- The job: close the back of a small robot-joint motor and hold the shaft's rear bearing true to the stator. The air gap is only 0.6 mm.
- Datum: rear face of the motor housing, Z away from the motor.
- Housing: Ø64, mouth Ø50.05; four M3 threads on Ø57 at 45°, 135°, 215° and 315°.
- Bearing 20 × 32 × 7, from Z −3 to Z 4. It takes up to 270 N of thrust both ways.
- Brake: flange Ø64 at Z 5, with a pilot Ø31.98 that reaches forward to Z 4. Its screws pass through this part.
- Windings end at Z −4, Ø37.6 inside and Ø46.8 outside. The rotor ends at Z −6.
- A bundle of motor wires leaves at 258°, 23 mm from the axis, and needs a way 9 mm wide.
- Quantity: 1,800 a year.

With 0.6 mm of air gap, the bearing's seat and the pilot in the housing must share one axis. I turn both in 6061-T6.

The Ø50 pilot enters the housing by 2 mm with 0.05 mm of play. The plate behind it is 5 mm thick, too thin for the bearing and the brake's pilot together, so a Ø36.5 hub reaches forward. It ends at Z −4.5, just inside the windings' Ø37.6 and 1.5 mm short of the rotor.

The bearing sits in Ø32.02. A lip 1.5 mm thick, bored to 28.5 mm, stops it toward the motor. 270 N on the lip's root, π × 32 × 1.5 = 151 mm², gives 1.8 MPa. The other way the brake's pilot shuts it in, so no retaining ring is needed.

The slot for the wires is open at the rim, so they are laid in from the side. It starts 19.5 mm from the axis and leaves the hub whole.

The model, in build123d:

```python
"""Bearing plate small. Z points as in the brief, but starts at the joint's output face: the motor housing's rear face, the brief's Z 0, lies at z = 74.5 here."""

import math
from types import SimpleNamespace as Sizes
from build123d import *

SLIDE = 0.02
ROOT_PLAY = 0.12
BEARING_WIDTH = 7
PLATE, BRAKE_PILOT, BRAKE_FLANGE, BRAKE_LENGTH, WAVE_WASHER = 5, 1, 3, 14, 0.8
RING_WIDTH = 4
BOARD = 1.6
LOW_PILLAR = 6
HIGH_PILLAR = 10
READER_CHIP, ENCODER_GAP, RING_ROOM = 0.6, 0.4, 1.5  # each encoder ring is set to its gap by a gauge, and has this room to slide before its shoulder
TUBE_BEARING_AT = 5  # over the drive board
REAR_SCREWS = (45, 135, 215, 315)  # one is out of step, so that bearing plate, brake and heat sleeve fit one way only
DOWEL = 4
DOWEL_LENGTH = 10
DOWELS = {"Dowel": (DOWEL, DOWEL_LENGTH), "Clock dowel": (6, 12)}
CLEARANCE = {2.5: 2.7, 3: 3.4, 4: 4.5, 5: 5.5, 6: 6.6}
CUP_WALL = 24
CAM_HUB = 7
ROLLER_PILOT = 54
ROLLER_D, ROLLER_TRACK = 4, 72.5  # the crossed rollers of a cup gear's output bearing, and their circle
SEAL_BOSS = 3


def module(**sizes):
    """A module's sizes, and the depths at which its parts follow each other."""
    m = Sizes(**sizes)
    if m.form == "hat":
        m.z_bearing = m.flange_t + m.spline_t  # crossed roller bearing
        m.z_hat = m.z_bearing + m.roller_t  # the gear's fixed flange
        m.z_front, m.z_cam = m.flange_t, m.z_bearing + 3  # both ends of the cam's hub
        m.rim_t, m.track_d, m.track_depth, m.seal_boss = m.flange_t, m.spline_d + 1, m.roller_t / 6, 0
        m.hat_step, sealed = m.spline_d + 3, round(m.teeth + 2.6)  # pilot of the motor housing in that flange; the O-ring on the output flange's back
    else:
        m.z_hat = m.flange_t + CUP_WALL
        m.z_bearing = m.z_hat - m.roller_t
        m.z_front, m.z_cam = m.z_hat, m.z_hat + CAM_HUB
        m.track_d, m.track_depth, m.seal_boss, sealed = ROLLER_TRACK, ROLLER_D / math.sqrt(2), SEAL_BOSS, ROLLER_PILOT
    m.z_floor = m.z_front - BEARING_WIDTH - WAVE_WASHER  # of the front bearing's seat
    m.z_collar = m.z_hat + m.hat_t  # motor housing
    m.z_ledge = m.z_collar + m.collar_t  # the link's ledge
    m.z_wall = m.z_collar + m.wall_t
    m.z_stack = m.z_wall + 1 + m.winding
    m.z_plate = m.z_stack + m.stack + m.winding + 4
    m.z_brake = m.z_plate + PLATE
    m.z_rear_bearing = m.z_brake - BRAKE_PILOT - BEARING_WIDTH
    m.z_pillar = m.z_brake + BRAKE_LENGTH
    m.z_reader = m.z_pillar + LOW_PILLAR
    m.z_board = m.z_reader + BOARD + HIGH_PILLAR
    m.z_top = m.z_board + BOARD
    m.seal_d = m.od + 2
    m.hub_d = m.flange_d - ROOT_PLAY  # the output flange, on which the seam seal runs
    m.z_ring = m.z_reader - READER_CHIP - ENCODER_GAP - RING_WIDTH  # motor encoder ring
    m.z_hub = m.z_ring - RING_ROOM  # the brake hub's back
    m.z_output_ring = m.z_reader + BOARD + READER_CHIP + ENCODER_GAP
    m.z_foot = m.z_brake + BRAKE_FLANGE  # heat sleeve
    m.z_tube_end = m.z_top + TUBE_BEARING_AT + m.tube_bearing[2]
    m.tube_d = m.tube[0] + 1  # up to the output encoder ring's seat
    m.clock_d, m.clock_length = DOWELS[m.clock]
    m.hub_bore, m.ring_bore = m.end_bearing[0] - 0.5, m.end_bearing[0] - 1
    m.notch_r = m.lead_r[0] - 3.5
    kinds = {"supply in": f"Harness {m.inlet}", "supply out": f"Harness {m.rear}", "bus in": "Data", "bus out": "Data", "motor": f"Motor {m.rear}", "brake": "Two-pole", "lamp": "Lamp"}
    m.plugs = {name: (kinds[name], *at) for name, at in m.plugs.items()}
    m.o_rings = (sealed, m.hat_step + 2, round(m.flange_d - 2 * m.cord))
    return m


DIAGONALS = (45, 135, 225, 315)
EIGHT = dict(link_screws=tuple(a for a in range(15, 360, 30) if a not in DIAGONALS), gear_screws=DIAGONALS)
SMALL_REAR = dict(end_bearing=(20, 32, 7), seal_land=25, tube_bearing=(15, 24, 5), shaft_seal=32, cam_bore=22, shaft_bore=17, tube=(15, 13), ring_d=34,
                  pillars=(0, 120, 240), pillar_r=21, header_r=28, lead_angle=258, bundles=(0.9,), brake_lead=(0, -3.2), eye=12, cord=1, rear="small", clock="Dowel")
SMALL = module(size="small", inlet="small", form="hat", gear=17, ratio=101, od=80, circle=74, screw=3, link_screw=35, gear_screw=25, ledge_t=10, ledge_d=68,
               flange_d=64, flange_t=14, root_circle=40, root_screws=tuple(22.5 + 45 * k for k in range(8)), root_screw=(4, 16), root_web=7, root_hole=30,
               spline_d=60, spline_t=6.5, spline_circle=54, spline_screw=(3, 20), spline_grip=6.5, cup=41.7, teeth=43.4, roller_t=17, hat_t=2.5,
               collar_t=7, wall_t=7.5, housing_d=64, rear_circle=57,
               stator=50, shrink=0.07, stack=14, winding=4, gap_d=35, rotor_bore=26, rim=1.6, brake_d=50, board_d=66, lead_r=(23, 28.2), phases=3.4, **SMALL_REAR, **EIGHT,
               plugs={"motor": (180, 25), "brake": (231, 28), "supply in": (66, 25.5), "bus in": (40, 27.5), "supply out": (294, 25.5), "bus out": (320, 27.5), "lamp": (100, 27)})
LEAD_NOTCH = 9  # way of the motor's and the brake's leads through bearing plate, brake and drive board


def polar(circle, angles):
    return [(circle / 2 * math.cos(math.radians(a)), circle / 2 * math.sin(math.radians(a))) for a in angles]


def broken(profile):
    """A profile of (diameter, z) or (diameter, z, chamfer) corners as plain (radius, z) points."""
    corners, points = [Vector(p[0] / 2, p[1]) for p in profile], []
    for k, (corner, given) in enumerate(zip(corners, profile)):
        if len(given) == 2:
            points.append(corner)
        else:
            points += [corner + (other - corner).normalized() * given[2] for other in (corners[k - 1], corners[(k + 1) % len(corners)])]
    return [(p.X, p.Y) for p in points]


def turned(profile, *blends):
    """The profile revolved about Z. blends: (diameter, z, radius) of each corner that is rounded."""
    with BuildPart(mode=Mode.PRIVATE) as body:
        with BuildSketch(Plane.XZ) as section:
            Polygon(*broken(profile), align=None)
            for d, z, radius in blends:
                fillet(section.vertices().sort_by_distance((d / 2, z))[0], radius)
        revolve(section.sketch, axis=Axis.Z)
    return body.part


def bores(d, z0, z1, points=((0, 0),)):
    """Holes of one size between two heights, to be taken away."""
    return [Pos(x, y, min(z0, z1)) * Solid.make_cylinder(d / 2, abs(z1 - z0)) for x, y in points]


def remove(shapes, place=Location()):
    add([place * shape for shape in shapes], mode=Mode.SUBTRACT)


def prism(face, z0, z1):
    return Solid.extrude(Pos(0, 0, z0) * face, (0, 0, z1 - z0))


REAR_SCREW = (3, 16)


def rear_points(m):
    return polar(m.rear_circle, REAR_SCREWS)


PLATE_LIP = 1.5


def bearing_plate_profile(m):
    bearing, lip, hub = m.end_bearing[1] + SLIDE, m.end_bearing[1] - 3.5, m.end_bearing[1] + 4.5
    front, pilot = m.z_rear_bearing - PLATE_LIP, m.z_plate - 2
    return [(lip, front, 0.3), (hub, front, 0.3), (hub, pilot), (m.stator, pilot, 0.4), (m.stator, m.z_plate), (m.housing_d, m.z_plate, 0.3),
            (m.housing_d, m.z_brake, 0.3), (bearing, m.z_brake, 0.4), (bearing, m.z_rear_bearing), (lip, m.z_rear_bearing)]


def lead_notch(m, inner_r, z0, z1):
    with BuildSketch(mode=Mode.PRIVATE) as notch:
        with Locations(Rot(0, 0, m.lead_angle) * Pos(inner_r + 20, 0)):
            SlotOverall(40, LEAD_NOTCH)
    return prism(notch.face(), z0, z1)


m = SMALL

with BuildPart() as plate:
    add(turned(bearing_plate_profile(m)))
    remove([*bores(CLEARANCE[REAR_SCREW[0]], m.z_plate, m.z_brake, rear_points(m)), lead_notch(m, m.notch_r, m.z_rear_bearing - PLATE_LIP, m.z_brake)])

result = plate.part
```
